Batteries and controls of a remote-controlled mower lie in an open-topped steel bay. Design its cover, which also carries the operator's switches. x runs rearward and y sideways from the machine's middle, z from the ground, in mm.

- The bay's front wall spans x 304 to 309 and its rear plate's outer face is x = 501. Both are 550 wide and end at z = 338.
- The rear plate has M6 threads at y = ±200, z = 327.
- Separate walls close the cover's ends at y = 271 to 274. They are welded in, and screws at x = 327 hold them to the bay's sides.
- Contents and leads reach z = 435.
- Three panel switches for 22 mm holes need a level face: a stop button in the middle and a button at each side with a 64 mm bezel. Their bodies reach 40 below the panel.
- An engine cover moves up to x = 299. A guard tube runs across at x 276 to 306, its underside at z = 536, and the stop button stands 36 high.
- Rain must run off; a fist may strike the stop button.
- 300 a year.

The cover is one sheet of 2 mm DC01, laser cut and bent three times with an inside radius of 2 mm. At this volume that needs no tooling, and one piece leaves no seam over the electrics.

The level top is at z = 491: switch bodies end at 451, over the leads at 435, and the stop button's head at 527 stays 9 mm lower than the guard tube. The tube passes 39 mm ahead of the button's middle, so a fist reaches it from above and behind. The top is 120 mm long, enough for the 64 mm bezels. Behind it the sheet slopes down about 20° to shed water.

The front wall stands at x = 304, 5 mm from the moving engine cover, and ends at z = 340, 2 mm above the bay's wall. The two faces are flush, and metal on metal would let water running down the wall creep in under its 2 mm edge. So the wall stands on a closed-cell rubber strip 5 wide and 3 thick, stuck along the top of the bay's wall. The cover is pressed down until the strip is squeezed to 2 mm, and the screws are tightened there; they, not the strip, carry a fist's blow. The end walls reach down to z = 339 over the strip and would crush its ends to 1 mm, so their designer is asked to end them at z = 340 there. The rear skirt laps the bay's plate by 26 mm, down to z = 312, so water drips outside. Two 6.6 mm holes there take the M6 screws.

The switches have 22.3 mm holes, with the stop button 28 mm ahead of the others. The cut outline is broken by 0.3 mm, so that the powder coat holds on it.

CAD program (build123d, mm):

```python
"""Rear hood."""

import math
from build123d import *

SIDES = (-1, 1)  # left, right
CLEAR = {3: 3.4, 4: 4.5, 5: 5.5, 6: 6.6, 8: 9, 10: 11, 12: 13.5}  # clearance holes for metric screws
EDGE_BREAK = 0.3  # on the cut edges of sheets that are too large to tumble
FRAME_Y = 275
FRAME_TOP = 338
FRAME_X = 501
BAY_X = 304
HOOD_T = 2
HOOD_TOP = 491
HOOD_RIDGE = 424
HOOD_EAVE = 462
HOOD_LOW = 312
SEAL_SQUEEZED = 2  # a rubber strip, 3 thick when free, between the front wall and the bay's wall
HOOD_Y = FRAME_Y - 1
HOOD_SCREW_Y, HOOD_SCREW_Z = 200, 327
STOP_X, BUTTON_X, BUTTON_Y, PANEL_HOLE = 345, 373, 65, 22.3


def place(x, y, z, axis=(0, 0, 1), across=None):
    """Puts a piece's z along axis."""
    return Plane(origin=(x, y, z), x_dir=across, z_dir=axis).location


def bent(points, t, radii):
    """Section of a bent sheet: points run from corner to corner of one face, the metal lies on their left; radii are inside."""
    corners = [Vector(p) for p in points]
    ways = [(b - a).normalized() for a, b in zip(corners, corners[1:])]
    radii = radii if isinstance(radii, list) else [radii] * len(corners)
    left = lambda way: Vector(-way.Y, way.X)
    faces = []
    for depth in (0, t):
        here, edges = corners[0] + left(ways[0]) * depth, []
        for corner, a, b, r in zip(corners[1:], ways, ways[1:], radii):
            turn = math.atan2(a.cross(b).Z, a.dot(b))
            reach = (r + t if turn > 0 else r) * math.tan(abs(turn) / 2)
            start, end = corner - a * reach + left(a) * depth, corner + b * reach + left(b) * depth
            edges += [Edge.make_line(here, start), Edge.make_tangent_arc(start, a, end)]
            here = end
        faces += edges + [Edge.make_line(here, corners[-1] + left(ways[-1]) * depth)]
    ends = [Edge.make_line(p, p + left(way) * t) for p, way in ((corners[0], ways[0]), (corners[-1], ways[-1]))]
    return Face(Wire.combine(faces + ends)[0])


def cut_edges(sheet, t):
    """The edges along a sheet's outline, on both its faces: not those of its holes, those across its thickness, or where a bend begins."""
    normals = {}
    for face in sheet.faces():
        for edge in face.outer_wire().edges():
            normals.setdefault(edge, []).append(face.normal_at(edge @ 0.5))
    return [edge for edge, sides in normals.items() if sides[0].dot(sides[-1]) < 0.9 and abs(edge.length - t) > 0.01]


HOOD_LINE = [(FRAME_X + HOOD_T, HOOD_LOW), (FRAME_X + HOOD_T, HOOD_EAVE), (HOOD_RIDGE, HOOD_TOP), (BAY_X, HOOD_TOP)]
edge_break = EDGE_BREAK
inner_low = FRAME_TOP + SEAL_SQUEEZED
edge_break = edge_break
holes = [(STOP_X, 0), (BUTTON_X, -BUTTON_Y), (BUTTON_X, BUTTON_Y)]

with BuildPart() as hood:
    with BuildSketch(Plane.XZ):
        add(bent([*HOOD_LINE, (BAY_X, inner_low)], HOOD_T, HOOD_T))
    extrude(amount=HOOD_Y, both=True)
    if edge_break:
        chamfer(cut_edges(hood.part, HOOD_T), edge_break)
    with Locations(*[place(FRAME_X, s * HOOD_SCREW_Y, HOOD_SCREW_Z, (1, 0, 0)) for s in SIDES]):
        Cylinder(CLEAR[6] / 2, 4 * HOOD_T, mode=Mode.SUBTRACT)
    for x, y in holes:
        with Locations((x, y, HOOD_TOP)):
            Cylinder(PANEL_HOLE / 2, 4 * HOOD_T, mode=Mode.SUBTRACT)

result = hood.part
```
